Requirements for the rotating disc of a servo motor's holding brake, which is clamped between two ground steel plates when power is off:

- Clamping force 390 N. The brake must hold 8 N m, even if friction drops well below its value when new.
- The plates cover the disc out to 87 mm across. Three posts around it stand 43 mm from the axis at their nearest.
- It is driven by a steel hub, 28 mm square, with corners rounded to 35 mm across. It must slide freely along the hub, with little backlash.
- The space between the plates, with the brake closed, is 3.5 mm.
- With the brake open it turns at up to 5000 rpm, with 0.2 mm of free space in all.
- The disc may wear by 0.15 mm.
- 20,000 a year, made without bonding separate linings.

Because no linings may be bonded on, the whole disc is friction material: a phenolic compound, pressed hot in a shut mould. Only its rubbing faces and its square are machined.

Torque grows with radius, so the disc is 85 mm across, 0.5 mm short of the posts, and bears on a band 8 mm wide at the rim. Two faces at a mean radius of 38.6 mm hold 13.5 N m at a friction of 0.45, and 8.4 N m at 0.28. The pressure on the band is only 0.2 MPa.

Inside the band, the web is sunk 0.25 mm on each side. It stays clear of the plates through the allowed wear, and needs no facing.

The square is milled to 28.08 mm, 0.04 mm a side over the hub, with R3 corners that clear the hub's rounded ones. Spread over half of each hub flat, on a 3 mm web, the torque gives about 20 MPa. With the play, the ends of the flats carry more, so wear there is to be tested.

CAD program (FreeCAD, mm):

```python
"""Friction disc. Both faces are turned, and the square is milled to a close fit on the hub."""

from math import radians, tan
import FreeCAD as App
import Part
from FreeCAD import Vector

LONG_DRAFT = 1
DISC_D, DISC_T, DISC_STOCK, DISC_BAND, DISC_RELIEF, DISC_PLAY, DISC_CORNER = 85, 3.5, 0.3, 8, 0.25, 0.04, 3
HUB_SQUARE = 28


def lean(height, angle):
    return height * tan(radians(angle))


def section(corners):
    """Half a section (radius, z), to be revolved."""
    points = [Vector(x, 0, z) for x, z in corners]
    return Part.Face(Part.makePolygon(points + points[:1]))


DISC_SQUARE = HUB_SQUARE + 2 * DISC_PLAY


def pressed_friction_disc():
    """The web is sunk on both sides, so that only the band at the rim bears."""
    r, band, low, high = DISC_D / 2, DISC_D / 2 - DISC_BAND, -DISC_STOCK, DISC_T + DISC_STOCK
    profile = section([(0, DISC_RELIEF), (band - 0.5, DISC_RELIEF), (band + 0.5, low), (r, low), (r - lean(high - low, LONG_DRAFT), high),
                       (band + 0.5, high), (band - 0.5, DISC_T - DISC_RELIEF), (0, DISC_T - DISC_RELIEF)])
    return profile.revolve(Vector(0, 0, 0), Vector(0, 0, 1), 360)


disc = pressed_friction_disc().common(Part.makeCylinder(DISC_D, DISC_T))

square = Part.makeBox(DISC_SQUARE, DISC_SQUARE, DISC_T, Vector(-DISC_SQUARE / 2, -DISC_SQUARE / 2, 0))
square = square.makeFillet(DISC_CORNER, [e for e in square.Edges if e.BoundBox.ZLength > DISC_T / 2])

result = disc.cut(square)
Part.show(result)
```
